Very small currents are measured on the underside of a detector board, close to a running DC motor. This part shields that side from electrical noise and light.

Datum is the middle of the board's underside, y rearward.
- Board: 84 × 36 mm and 1.6 mm thick, with a plug tongue standing out at the front that must stay free. Its parts lie within 64 × 30 mm and are up to 2 mm high. A ground land runs round them.
- Four M3 × 16 screws at (±37, ±14) come from below, pass the board and a 6 mm plastic plate, and need at least 4 mm of thread in the metal block above.
- An unbalance weight turns at (0, 36) with a radius of 13 mm.
- A thermistor, 6 mm across and screwed into the same block, stands at (-27, 21.5) and reaches 2.4 mm below the board's underside.

Everything here shakes at 3600 rpm. Yearly need: 200.

The shield must touch the board's ground land all the way round, so I want a flat, stiff rim rather than a folded can with open corners. A 4 mm aluminium plate, milled out from one side, gives that and needs no tool.

The pocket is 66 × 32 × 2.5 mm, which clears the parts by 0.5 mm in height and leaves a 1.5 mm floor. The rim is 2 mm wide along the sides and 9 mm at the ends, where the screws pass through 3.4 mm holes. Pocket corners of 3.2 mm suit a 6 mm cutter.

At 4 mm the stack is 4 + 1.6 + 6 = 11.6 mm, so an M3 × 16 screw has 4.4 mm left for its thread. The outline matches the board's 84 × 36 mm, leaves the tongue free and stays 5 mm from the turning weight and 0.5 mm from the thermistor, which shakes along with it. The metal is left bare, because anodising would insulate it from the ground land.

The model, in CadQuery:

```python
"""Detector cover. Grounded with the block, it shuts the board's underside off from light and from the motor's electrical noise.

The origin is the middle of the cover's own underside, 4 mm below the board's; the pocket opens upward.
"""

import cadquery as cq

CLEAR = {2: 2.4, 3: 3.4, 4: 4.5}


def pair(*points):
    """The points, and their mirror images on the left."""
    return [(side * x, *rest) for side in (1, -1) for x, *rest in points]


DETECTOR = (84, 36)
COVER_H = 4
COVER_POCKET = (66, 32, 2.5)
DETECTOR_SCREWS = pair((37, -14), (37, 14))


pocket = (
    cq.Workplane("XY")
    .workplane(offset=COVER_H - COVER_POCKET[2])
    .rect(COVER_POCKET[0], COVER_POCKET[1])
    .extrude(COVER_POCKET[2])
    .edges("|Z")
    .fillet(3.2)
)

cover = (
    cq.Workplane("XY")
    .rect(*DETECTOR)
    .extrude(COVER_H)
    .edges("|Z")
    .fillet(2)
    .cut(pocket)
    .faces("<Z")
    .workplane(origin=(0, 0, 0))
    .pushPoints(DETECTOR_SCREWS)
    .hole(CLEAR[3])
)

result = cover
```
